We need the body of a servo motor, 200 a year, which holds the stator and carries its heat away. Heights start at the flange it stands on. That flange has a 3 mm high pilot for a 164 mm bore; an end shield with a 170 mm pilot, 3 mm high, sits at 133 mm. The stator is 170 mm across and its laminations lie from 21 to 103 mm, with windings reaching 16 mm beyond at each end. Four M5 tie screws run through from end to end, at 54 and 83 mm from the centre planes, repeated each quarter turn. Four M12 heads on a 215 mm circle, on the diagonals, must stay reachable from above. Torque peaks at 55 N m with the metal at 100 °C, and both joints must keep out water, each with a 176 × 2 mm O-ring.

The section is the same from end to end, so it is sawn from an extruded 6063 profile; only bore, faces and grooves are machined. Four flat faces 95 mm from the axis make room for the tie screws, and between them the body draws in to a 93 mm radius, which frees the M12 heads.

The stator is shrunk in, with no key. Its seat is 169.75 mm, 0.25 mm tight when cold. Aluminium grows more than steel, so at 100 °C about 0.09 mm remains. The 8 mm wall then presses with 0.09 / 170 × 69,000 × 8 / 85 = 3.4 MPa, which at a friction of 0.1 holds about 1.3 kN m, far above 55 N m.

Below the seat the bore steps in to 164 mm, and this ledge sets the stator's height. Above it the bore opens to 170.15 mm, so the stator drops in freely until it reaches its seat, and the shield finds its pilot there. Each end face has an O-ring groove of 178 mm mean diameter, inside the screws.

CAD program (CadQuery, mm):

```python
"""Stator housing. It stands on its flange at z = 11, so heights here are 11 mm more than those counted from that face."""

import math
import cadquery as cq

GROOVE_W, GROOVE_DEEP = 2.7, 1.5  # face grooves for O-rings of 2 mm cord
FLANGE_T = 11
HOUSING_TOP, HOUSING_ARM, HOUSING_ROUND_R = 144, (95, 56, 62), 93  # arm: to its face, half its face, half its root
HOUSING_BORE, HOUSING_GROOVE_D, TIE_AT, TIE_HOLE = 164, 178, (-54, -83), 6
STATOR_D = 170
STACK_Z = (32, 114)
STATOR_SEAT_D = STATOR_D - 0.25  # shrunk on at 150 C; at 100 C it is still 0.09 tight, and holds 1300 N m
HOUSING_MOUTH_D = STATOR_D + 0.15


def pinwheel(x, y):
    return [(x, y), (-y, x), (-x, -y), (y, -x)]


def face_groove(d, low):
    return (
        cq.Workplane("XY", origin=(0, 0, low))
        .circle((d + GROOVE_W) / 2)
        .circle((d - GROOVE_W) / 2)
        .extrude(GROOVE_DEEP)
    )


TIE_HOLES = pinwheel(*TIE_AT)


def fluted_body(arm, round_r, low, high):
    """Four flat faces with a round body between them, which leaves the flange screws free."""
    face, half, root = arm
    corner = (root, face - (root - half))
    foot = (root, math.sqrt(round_r**2 - root**2))
    mid = round_r / math.sqrt(2)
    plan = cq.Workplane("XY", origin=(0, 0, low)).moveTo(*foot)
    for k in range(4):
        for p in (corner, (half, face), (-half, face), (-corner[0], corner[1]), (-foot[0], foot[1])):
            plan = plan.lineTo(*pinwheel(*p)[k])
        plan = plan.threePointArc(pinwheel(-mid, mid)[k], pinwheel(*foot)[(k + 1) % 4])
    rounded = (round_r, math.hypot(*corner))
    return (
        plan.close()
        .extrude(high - low)
        .edges("|Z")
        .filter(lambda e: any(abs(math.hypot(e.Center().x, e.Center().y) - r) < 0.01 for r in rounded))
        .fillet(5)
    )


bore_r, seat_r, mouth_r = HOUSING_BORE / 2, STATOR_SEAT_D / 2, HOUSING_MOUTH_D / 2
bore = (
    cq.Workplane("XZ")
    .polyline([
        (0, FLANGE_T), (bore_r + 0.5, FLANGE_T), (bore_r, FLANGE_T + 0.5), (bore_r, STACK_Z[0]),
        (seat_r, STACK_Z[0]), (seat_r, STACK_Z[1]), (mouth_r, STACK_Z[1] + 2),
        (mouth_r, HOUSING_TOP - 0.5), (mouth_r + 0.5, HOUSING_TOP), (0, HOUSING_TOP),
    ])
    .close()
    .revolve(360, (0, 0), (0, 1))
)
tie_holes = (
    cq.Workplane("XY", origin=(0, 0, FLANGE_T))
    .pushPoints(TIE_HOLES)
    .circle(TIE_HOLE / 2)
    .extrude(HOUSING_TOP - FLANGE_T)
)

housing = (
    fluted_body(HOUSING_ARM, HOUSING_ROUND_R, FLANGE_T, HOUSING_TOP)
    .cut(tie_holes)
    .cut(bore)
    .cut(face_groove(HOUSING_GROOVE_D, HOUSING_TOP - GROOVE_DEEP))
    .cut(face_groove(HOUSING_GROOVE_D, FLANGE_T))
)

result = housing
```
